- Joins the air hose of a therapy glove to its table unit. A patient plugs it in and out with one hand.
- Hose: polyurethane, 6 mm outside, 4 mm bore.
- Socket, measured inward from its mouth: bore 8.3 mm to a depth of 3.8, then 7.6 mm from 4.7 to 9 mm deep. Outside diameter 11.4 mm.
- Two opposite L-shaped slots in the socket's collar: entry 2.7 mm wide, then a run 2 mm high, centred 2.5 mm deep, for a turn of 40 degrees. A sprung lip with a 0.35 mm detent guards each run.
- Seal to use: nitrile O-ring, 5 mm bore, 1.5 mm cord.
- Air from -50 to +110 kPa, with tugs and twists from the hose.
- Indoors, hand-warm, lightly greased.
- 30,000 a year.

The plug has to seal, lock and give weak fingers a grip. I mould it in acetal, which slides well past the detents.

Two lugs, 1.8 mm thick and 11 mm across their ends, run in the slots and stay inside the socket's 11.4 mm. At 110 kPa the air pushes the plug out with only 0.11 x 45 mm² = 5 N, so the lugs mainly resist tugs.

The O-ring sits on a 5.2 mm seat. In the 7.6 mm bore that leaves 1.2 mm for the 1.5 mm cord, a squeeze of a fifth. The neck is 8.06 mm and the nose 7.32 mm, so both enter freely.

The grip is 9 mm thick and 13 mm long, with four grooves for the fingers. They run round it, so they help to pull but not to turn. On the round barrel alone, a weak pinch of 20 N at a friction of 0.2 turns with 0.2 x 20 x 9 = 36 N mm, under 4 N at each lug, and I estimate that each sprung lip asks for about 10 N. So two flat wings stand in line with the lugs, 20 mm across their ends, 10 mm long and 3 mm thick, set 2 mm behind the shoulder. With them, 10 x 9.8 / 16 = 6 N near the end of each wing turns the lugs past the lips. The hose tail is 4.4 mm, with a 4.7 mm ridge to hold the 4 mm bore. The air passage widens from 2.4 mm at the tail to about 3 mm at the nose, so one core pin draws out that way. The mould parts along the plug's length, midway through the wings' thickness, which frees grooves, lugs and wings.

The model, in FreeCAD:

```python
"""Hose plug. z runs from its shoulder into the air socket; lugs and wings lie along y."""

import math
import FreeCAD as App
import Part
from FreeCAD import Vector

X_WAY = Vector(1, 0, 0)
Y_WAY = Vector(0, 1, 0)
Z_WAY = Vector(0, 0, 1)
DRAFT = 1
HOSE = (6, 4)
BARB_L, BARB_GRIP, BARB_RIDGE, BARB_WALL = 6, 0.2, 0.15, 0.8  # hose tails
SOCKET_D = 11.4
SOCKET_BORE = 7.6
SOCKET_DEPTH = 9
COLLAR_BORE = 8.3
COLLAR_L = 3.8
LUG_D = 1.8
LUG_DEPTH = 2.5
ORING, ORING_SEAT, ORING_DEPTH, PLUG_GRIP = (5, 1.5), 5.2, 6.4, (9, 13)  # bore, cord; diameter, length
WINGS, WING_R, WING_BACK = (20, 10, 3), 2, 2  # across their ends, length, thickness; corner; how far behind the shoulder


def turned(points, place=App.Placement()):
    """A body of revolution about z from (radius, z) points."""
    outline = [Vector(r, 0, z) for r, z in points]
    face = Part.Face(Part.makePolygon(outline + outline[:1]))
    body = face.revolve(Vector(0, 0, 0), Z_WAY, 360)
    return body.transformed(place.toMatrix())


def barb(tube, place):
    """A hose tail along z for that tube, without its bore."""
    r = tube[1] / 2 + BARB_GRIP
    return turned([(0, 0), (r, 0), (r, BARB_L - 3.4), (r + BARB_RIDGE, BARB_L - 3), (r - 0.05, BARB_L), (0, BARB_L)], place)


def barb_bore(tube):
    return tube[1] - 2 * BARB_WALL


def plug_bore():
    """It widens from the hose tail to the nose, for its core pin."""
    tail, length = -PLUG_GRIP[1] - BARB_L, PLUG_GRIP[1] + BARB_L + SOCKET_DEPTH
    r = barb_bore(HOSE) / 2
    return Part.makeCone(r, r + length * math.tan(math.radians(DRAFT * 0.6)), length, Vector(0, 0, tail), Z_WAY)


def wing_outline(x):
    """The wings' rounded outline at x, drawn in by the draft."""
    r = WING_R - abs(x) * math.tan(math.radians(DRAFT))
    y, z = WINGS[0] / 2 - WING_R, WINGS[1] / 2 - WING_R
    middle = -WING_BACK - WINGS[1] / 2
    corners = []
    for cy, cz, start in ((y, z, 0), (-y, z, 90), (-y, -z, 180), (y, -z, 270)):
        angles = [math.radians(start + a) for a in (0, 45, 90)]
        corners.append([Vector(x, cy + r * math.cos(a), middle + cz + r * math.sin(a)) for a in angles])
    edges = []
    for i, corner in enumerate(corners):
        edges.append(Part.Arc(*corner).toShape())
        edges.append(Part.LineSegment(corner[2], corners[(i + 1) % 4][0]).toShape())
    return Part.Wire(edges)


neck, nose, seat, groove = COLLAR_BORE / 2 - 0.12, SOCKET_BORE / 2 - 0.14, ORING_SEAT / 2, ORING[1] * 2 / 3
grip, length = PLUG_GRIP[0] / 2, PLUG_GRIP[1]
ribs = [(grip - 0.12 * k - dip, -2.4 * k - dz) for k in range(1, 5) for dip, dz in ((0, 0), (0.6, 0.4), (0.6, 1), (0.12, 1.4))]
body = turned([(0, SOCKET_DEPTH - 0.4), (nose - 0.4, SOCKET_DEPTH - 0.4), (nose, SOCKET_DEPTH - 0.8), (nose, ORING_DEPTH + groove + 0.03), (seat, ORING_DEPTH + groove), (seat, ORING_DEPTH - groove),
               (nose, ORING_DEPTH - groove - 0.03), (nose, COLLAR_L + 0.3), (neck, COLLAR_L - 0.3), (neck, 0.03), (grip, 0), *ribs, (grip - 0.8, 0.1 - length), (0, -length)])
tail = barb(HOSE, App.Placement(Vector(0, 0, 0.05 - length), App.Rotation(X_WAY, 180)))
lugs = Part.makeCylinder(LUG_D / 2, SOCKET_D - 0.4, Vector(0, 0.2 - SOCKET_D / 2, LUG_DEPTH), Y_WAY)
# on the mould's parting plane
wings = [Part.makeLoft([wing_outline(0), wing_outline(side * WINGS[2] / 2)], True, True) for side in (-1, 1)]
plug = body.multiFuse([tail, lugs, *wings]).removeSplitter()

result = plug.cut(plug_bore()).removeSplitter()
Part.show(result)
```
